This is the upright wall of a bench-top vacuum pot for degassing resin. Heights are from the bench.
- Floor: a flat steel disc, 275.9 mm across and 3.04 mm thick, its underside at 2 mm. The joint must be vacuum tight. The disc bows inwards under vacuum and tries to turn the wall with it.
- Seal: a push-on rubber ring sits on the top edge, at 270 mm. Its slot is centred on a 278.1 mm circle, 10 mm deep, 1.5 mm wide at the mouth and 2.1 mm at the root. It must not be cut.
- Load: 0.101 MPa from outside, and 6.1 kN down on the top edge.
- The pot stands on this part and must not scratch the bench.
- Cured silicone has to peel off the inside.
- 600 a year, with no money for press tools.

Without press tools, a drawn pot is out. I roll a laser-cut strip of mild steel into a tube, butt weld it and dress the seam flush, so that the floor fits and the rubber seals over it.

The slot settles the wall. With 0.08 mm of powder coat on each side, 1.9 mm stock comes to 2.06 mm, which fits the 2.1 mm root and is gripped by the 1.5 mm mouth. Plain pressure hardly loads it: 0.101 × 139 / 1.9 = 7.4 MPa round the hoop, and 3.7 MPa down the wall. The turning floor is what counts. I estimate 216 MPa of local bending beside its weld, against a yield of 235, so a finished pot must be tested for lasting set.

The tube is 280 mm outside and 276.2 mm inside, which leaves 0.15 mm round the floor. Both top edges are rounded to R0.9 to spare the rubber, and the foot's outer edge likewise for the bench. The wall has no holes.

The part in build123d (millimetres):

```python
"""Shell."""

from build123d import *

POT_D, POT_H = 280, 270
WALL = 1.9
RIM_R = 0.9  # rim and foot are rounded so that they cut neither gasket nor bench

with BuildPart() as shell:  # butt welded at the back; the welder dresses the bead flush by hand
    with BuildSketch():
        Circle(POT_D / 2)
        Circle(POT_D / 2 - WALL, mode=Mode.SUBTRACT)
    extrude(amount=POT_H)
    foot, *_, rim = shell.edges().group_by(Axis.Z)
    fillet([*rim, foot.sort_by(SortBy.RADIUS)[-1]], RIM_R)

result = shell.part
```
